This plate closes the frame of a small quadcopter from above and carries its battery. Measured from the aircraft's centre, with the nose toward -y, M2 screws pass through it at (±16, -47), (±30.5, -51), (±16, -2) and (±30, 6) mm. They clamp four arms, 4 mm thick, against a second plate 4 mm below, and also locate the arms.

Each motor lifts with 5.8 N, about 80 mm beyond its outer screw. The 94 g battery, 31 mm wide and 62 mm long, lies centred on top, on a rubber pad 3 mm thick that keeps it off the screw heads; two straps 13.6 mm wide pass under the plate at y = ±20.5. At this plate's level a camera mount reaches back to y = -51.5; it is 19 mm wide there, and widens ahead of y = -52.3. Screw heads of 3 mm at (±12.75, 10.25) and (±12.75, 35.75) on the lower plate must stay open to a key from above. Two camera leads, 1 mm thick, rise through this plate near (-5, -36). It flies in dry weather; 200 are needed a year.

The plate works as one skin of a sandwich. With the middles of the two plates 5.5 mm apart, an arm's moment at the waist, 5.8 × 96 = 557 N mm, becomes about 100 N of push or pull in each. Over an ear some 15 mm wide that is below 10 MPa. The tightest spot is the strip between the nose notch and the front window, 5.5 mm wide: 100 / (5.5 × 1.5) = 12 MPa, and as the front arms' screws sit some 5 mm ahead of its middle, up to 100 × 5 / (1.5 × 5.5² / 6) = 66 MPa of bending. 7075-T6 yields near 500 MPa, so 1.5 mm is plenty. It is a flat outline with holes, so I rout it from sheet and anodise it.

The eight holes are 2.15 mm, close on M2, because they place the arms. Between the ears the plate narrows to 28 mm and behind them to 22 mm, both less than the battery, so the straps pull inward under it. The 22 mm tail also ends 0.25 mm short of the screw heads that need a key. A notch 20.6 mm wide at the nose clears the camera mount by 0.8 mm a side. Three windows take out weight where little load passes; the front one also lets the camera leads through.

The model, in build123d:

```python
"""Top plate."""

from build123d import *

PLATE_T = 1.5
FRONT_POST = (16, -47)
REAR_POST = (16, -2)
FRONT_BOLT, REAR_BOLT = (30.5, -51), (30, 6)
M2_CLOSE = 2.15  # an arm's two screws also locate it, to about a degree
DECK_WAIST = 14
DECK_TAIL = 11  # leaves the screw heads on the lower plate open to a key
ROUTED_R = 1.5


def both(*points):
    """Each point and its twin on the other side."""
    return [(side * p[0], *p[1:]) for p in points for side in (1, -1)]


def rounded(corners):
    """A face through corners (x, y) or (x, y, radius)."""
    with BuildSketch() as face:
        points = [c[:2] for c in corners]
        area = sum(a[0] * b[1] - a[1] * b[0] for a, b in zip(points, points[1:] + points[:1]))
        Polygon(*(points if area > 0 else points[::-1]), align=None)
        for x, y, *radius in corners:
            if radius:
                fillet(face.vertices().sort_by_distance((x, y, 0))[0], radius[0])
    return face.sketch


def symmetric(half):
    return rounded(half + [(-c[0], *c[1:]) for c in reversed(half)])


def panel(box, radius, inset=0):
    """A rounded rectangle from (x from, x to, y from, y to)."""
    x0, x1, z0, z1 = box
    with BuildSketch() as face:
        with Locations(((x0 + x1) / 2, (z0 + z1) / 2)):
            RectangleRounded(x1 - x0 - 2 * inset, z1 - z0 - 2 * inset, max(radius - inset, 0.3))
    return face.sketch


edge = [(10.3, -47, ROUTED_R), (10.3, -52.5, 2), (35, -58.7, 5), (37.6, -48, 5), (DECK_WAIST, -39, 6),
        (DECK_WAIST, -10.5, 5), (37, 4, 4.8), (31.7, 12.7, 4.8), (DECK_TAIL, 6.3, 2), (DECK_TAIL, 30, 4)]
with BuildPart() as plate:
    with BuildSketch():
        add(symmetric(edge))
        for window in [(-9, 9, -41.5, -32), (-9, 9, -28, -5), (-6.5, 6.5, 4, 26)]:
            add(panel(window, 3), mode=Mode.SUBTRACT)
        with Locations(*both(FRONT_POST, REAR_POST, FRONT_BOLT, REAR_BOLT)):
            Circle(M2_CLOSE / 2, mode=Mode.SUBTRACT)
    extrude(amount=PLATE_T)

result = plate.part
```
